- Tells an inductive switch when a steered column points straight ahead, at any height of the column.
- Datum: column axis, and the underside of a lug on the column at its normal height.
- The lug is 10 mm thick and 16 mm wide, and its front edge is 86 mm from the axis. It has a 6.6 mm hole at 78.5 mm; an M6 × 20 screw comes from above.
- The switch is 8 mm in diameter, fixed to the body, 8 mm below the lug's underside. Its face is 87 mm from the axis and it detects steel up to 2 mm away.
- The column moves 10 mm down and 15 mm up.
- At 90° the lug's sides meet rubber stops, which must be struck by the lug first.
- A fixed plate lies 48 mm below the lug's normal height.
- 300 a year.

When the column is 15 mm up, the switch looks at a band 19 to 27 mm below the lug. The flag is therefore 30 mm long, with 3 mm to spare. When the column is 10 mm down, the switch sees the lug's own edge, and the flag's end is still 8 mm above the fixed plate.

A round bar suits a single central screw: however it turns while being tightened, its front stays in the same place. At 15 mm diameter it comes out to 86 mm, level with the lug's edge and 1 mm from the switch, half its range. It is also 0.5 mm narrower than the lug on each side, so the lug meets the stops first.

It is sawn from bright free-cutting steel, faced and chamfered at both ends, tapped M6 at one, and zinc-plated. The thread is 13 mm deep for the 10 mm of screw that enters.

CAD program (OpenSCAD, mm):

```openscad
// Centre flag. z is its own axis, 78.5 mm ahead of the column's; z = 0 is the underside of the lug.

$fn = 96;

FLAG_D = 15;
FLAG_L = 30;  // hangs under the lug, so that the centre switch sees it over the column's whole travel
THREAD_D = 6;
PITCH = 1;
SOFT_THREAD = 13;
eps = 0.01;

// A round piece about z, from half its section as [diameter, z].
module revolved(points) {
    rotate_extrude()
        polygon([for (p = points) [p[0] / 2, p[1]]]);
}

function drill_point(d) = d / 2 / tan(59);

// A blind tapped hole along -z, with its core hole and the drill's point.
module blind_thread(d, length) {
    core = d - PITCH;
    depth = length + 2 * PITCH;
    revolved([
        [0, eps], [d, eps], [d, -length], [core, -length],
        [core, -depth], [0, -depth - drill_point(core)]
    ]);
}

module flag_blank() {
    revolved([
        [0, -FLAG_L], [FLAG_D - 1, -FLAG_L], [FLAG_D, 0.5 - FLAG_L],
        [FLAG_D, -0.5], [FLAG_D - 1, 0], [0, 0]
    ]);
}

difference() {
    flag_blank();
    blind_thread(THREAD_D, SOFT_THREAD);
}
```
